This body joins the parts of a router spindle motor and takes away its heat. Positions run from its front face; the rear joint is at 175 mm.

- Front housing: spigot 59.99 mm, 13 mm long; four M4 screws on a 69 mm circle at 45° and every 90°.
- Steel stator: 58.08 mm, from 34 to 124 mm, shrunk in from the front. End turns: 50 mm across, 18 mm beyond each end.
- Steel bearing seat: 50.06 mm, from 150 to 175 mm, shrunk in.
- Rear cap: four M4 on a 68 mm circle at 45° and every 90°; 3 mm pin on that circle at 180°; water ports on a 64 mm circle at ±22.5°.
- Outer sleeve, slid on from the front: bore 76 mm, opening to 78.4 mm from 169 mm.
- Remove 400 W with 1.5 l/min; hold 3 bar.
- Carry earth between all neighbours.
- 5,000 a year.

The body must conduct heat and grip steel parts, so I turn it from extruded 6061-T6 tube. Heated by 100 K, its 58 mm bore grows 0.135 mm, enough to drop in the stator. A step down to 54 mm stops the stator and clears the end turns by 2 mm a side.

Eight channels are milled with a 40 mm cutter parallel to the axis. Their floors lie 33 mm from the axis, leaving 4 mm over the stator. Crossings join them at front and rear in turn, and the even number brings both ports to the rear. Each channel is about 75 mm² in section, so water moves at 0.33 m/s.

O-ring grooves with a 73 mm root leave 1.5 mm under the sleeve, a 25% squeeze on 2 mm cord. A 78.44 mm collar at the rear stops and grips the sleeve. Wetted faces are anodised; fits and joint faces stay bare for the earth.

The part in OpenSCAD (millimetres):

```openscad
// Water jacket. The water runs to and fro through the channels, which crossings join at front and rear in turn.

$fn = 192;
eps = 0.01;

BODY_D = 80;
FLANGE_L = 10;
BARREL_L = 175;
CAP_AT = FLANGE_L + BARREL_L;
// chamfers and small set-backs
EDGE = 0.5;
SEAM = 0.3;
COLLAR_FIT = 0.04;
SLEEVE_PLAY = 0.12;
SPIGOT_D = 60;
FRONT_CIRCLE = 69;
SCREW_ANGLES = [45, 135, 225, 315];
// the dry collar stops, grips and earths the sleeve
JACKET_D = 76;
JACKET_TAP = 15;
COLLAR_D = 78.4;
COLLAR_L = 6;
SEAL_Z = 19;
SEAL_W = 2.65;
SEAL_ROOT = 73;
CHANNELS = 8;
CHANNEL_R = 20;
CHANNEL_FLOOR = 33;
CHANNEL_Z = 25;
CROSSING_W = 20;
PORT_CIRCLE = 64;
PORT_ANGLES = [-22.5, 22.5];
PORT_D = 4.5;
PORT_L = 34;
PORT_SEAL_D = 8;
PORT_SEAL_DEPTH = 1.15;
KEY_D = 3;
KEY_DEPTH = 6;
KEY_ANGLE = 180;
WINDING_ROOM = 54;
CORE_AT = 44;
CORE_L = 90;
STATOR_D = 58;
SEAT_D = 50;
SEAT_L = 25;
SEAT_AT = CAP_AT - SEAT_L;
CAP_CIRCLE = 68;

// Outlines are lists of [diameter, z], each running from front to rear.
module half_section(outside, inside) {
    polygon(concat(
        [for (p = outside) [p[0] / 2, p[1]]],
        [for (i = [len(inside) - 1 : -1 : 0]) [inside[i][0] / 2, inside[i][1]]]
    ));
}

// The ring between two diameters.
module groove(d0, d1, z, width) {
    rotate_extrude()
        translate([d0 / 2, z])
            square([(d1 - d0) / 2, width]);
}

// Holes from an end face: toward the rear, or toward the front if depth is negative.
module holes(circle_d, angles, z, d, depth) {
    for (a = angles)
        rotate([0, 0, a])
            translate([circle_d / 2, 0, depth > 0 ? z - eps : z + depth])
                cylinder(d = d, h = abs(depth) + eps);
}

COLLAR_Z = BARREL_L - COLLAR_L;
CORE_Z = CORE_AT - FLANGE_L;
SEAT_Z = SEAT_AT - FLANGE_L;
JACKET_LAND = [
    [JACKET_D - 1.2, 0],
    [JACKET_D - SLEEVE_PLAY, 1],
    [JACKET_D - SLEEVE_PLAY, COLLAR_Z]
];
JACKET_COLLAR = [
    [COLLAR_D - SEAM, COLLAR_Z],
    [COLLAR_D + COLLAR_FIT, COLLAR_Z + EDGE],
    [COLLAR_D + COLLAR_FIT, BARREL_L - SEAM],
    [COLLAR_D - EDGE, BARREL_L]
];
JACKET_FRONT = [
    [SPIGOT_D + 1, 0],
    [SPIGOT_D, EDGE],
    [SPIGOT_D, CORE_Z - 4],
    [STATOR_D, CORE_Z - 1],
    [STATOR_D, CORE_Z + CORE_L],
    [WINDING_ROOM, CORE_Z + CORE_L]
];
JACKET_REAR = [
    [WINDING_ROOM, SEAT_Z],
    [SEAT_D, SEAT_Z],
    [SEAT_D, BARREL_L - SEAM],
    [SEAT_D + 2 * SEAM, BARREL_L]
];
SEAL_PLACES = [SEAL_Z, BARREL_L - SEAL_Z];
CHANNEL_ANGLES = [for (n = [0 : CHANNELS - 1]) PORT_ANGLES[1] + n * 360 / CHANNELS];
CHANNEL_CENTRE = CHANNEL_FLOOR + CHANNEL_R;
CROSSING_Z = [CHANNEL_Z, BARREL_L - CHANNEL_Z - CROSSING_W];

module channels() {
    for (angle = CHANNEL_ANGLES)
        rotate([0, 0, angle])
            translate([CHANNEL_CENTRE, 0, CHANNEL_Z])
                cylinder(r = CHANNEL_R, h = BARREL_L - 2 * CHANNEL_Z);
}

// Each crossing runs from the middle of one channel to the middle of the next.
module crossings() {
    for (n = [0 : CHANNELS - 2])
        rotate([0, 0, CHANNEL_ANGLES[n]])
            rotate_extrude(angle = 360 / CHANNELS)
                translate([CHANNEL_FLOOR, CROSSING_Z[n % 2]])
                    square([2 * CHANNEL_R, CROSSING_W]);
}

module jacket() {
    difference() {
        rotate_extrude()
            half_section(concat(JACKET_LAND, JACKET_COLLAR), concat(JACKET_FRONT, JACKET_REAR));
        for (z = SEAL_PLACES)
            groove(SEAL_ROOT, BODY_D, z - SEAL_W / 2, SEAL_W);
        channels();
        crossings();
        holes(PORT_CIRCLE, PORT_ANGLES, BARREL_L, PORT_D, -PORT_L);
        holes(PORT_CIRCLE, PORT_ANGLES, BARREL_L, PORT_SEAL_D, -PORT_SEAL_DEPTH);
        holes(CAP_CIRCLE, [KEY_ANGLE], BARREL_L, KEY_D, -KEY_DEPTH);
        holes(FRONT_CIRCLE, SCREW_ANGLES, 0, 4, JACKET_TAP);
        holes(CAP_CIRCLE, SCREW_ANGLES, BARREL_L, 4, -JACKET_TAP);
    }
}

jacket();
```
